- Carries the magnetic flux from pole to pole behind a motor's 28 magnets, and holds them against flying outwards at 3,180 rpm.
- Datum: the end that rests on the rotor disc.
- Magnets: outer faces on 64.15 mm, bonded in, from 3.4 to 15.4 mm. Each is 5.8 mm wide and sends out about 0.95 T (estimate).
- Disc: an aluminium spigot of 64.24 mm, 2.4 mm high, to be pressed in and bonded with retaining compound, as the press is light.
- Round it stands a fixed wall of 68.5 mm bore, which must never be touched.
- Inertia should stay low, because the robot's leg is pushed back through the gears.
- Dry, closed motor space. 1,500 a year.

The ring needs enough iron for the flux and no more, as iron this far out costs the most inertia. Half of each magnet's flux goes to either side, so a 1.7 mm wall sees about 0.95 × 2.9 / 1.7 = 1.6 T. That is near the useful limit of mild steel. The field hardly changes in the yoke as it turns with the magnets, so solid S235 does and laminations aren't needed.

One bore of 64.2 mm serves both neighbours: it leaves a glue gap for the magnets and a 0.04 mm press on the spigot. With a single diameter, both run true to each other. The outside is 67.6 mm and clears the wall by 0.45 mm. A length of 15.5 mm just covers the magnets.

The ring is turned inside and outside on the end of a tube and then parted off, so the thin wall is never clamped on its own. It is blackened against rust. Chamfers in the bore lead in spigot and magnets.

CAD program (FreeCAD, mm):

```python
"""Rotor yoke. It carries the flux from pole to pole; one bore takes the magnets and the disc's spigot"""

import FreeCAD as App
import Part
from FreeCAD import Vector

EDGE, LEAD_IN = 0.2, 0.3
ROTOR_D, YOKE_BORE, YOKE_L = 67.6, 64.2, 15.5

yoke = Part.makeCylinder(ROTOR_D / 2, YOKE_L).cut(Part.makeCylinder(YOKE_BORE / 2, YOKE_L))

top_edges = [e for e in yoke.Edges if abs(e.CenterOfMass.z - YOKE_L) < 0.01]
yoke = yoke.makeChamfer(EDGE, top_edges)

bore_mouth = [
    e for e in yoke.Edges
    if isinstance(e.Curve, Part.Circle)
    and abs(e.CenterOfMass.z) < 0.01
    and abs(e.Curve.Radius - YOKE_BORE / 2) < 0.01
]
yoke = yoke.makeChamfer(LEAD_IN, bore_mouth)

result = yoke
Part.show(result)
```
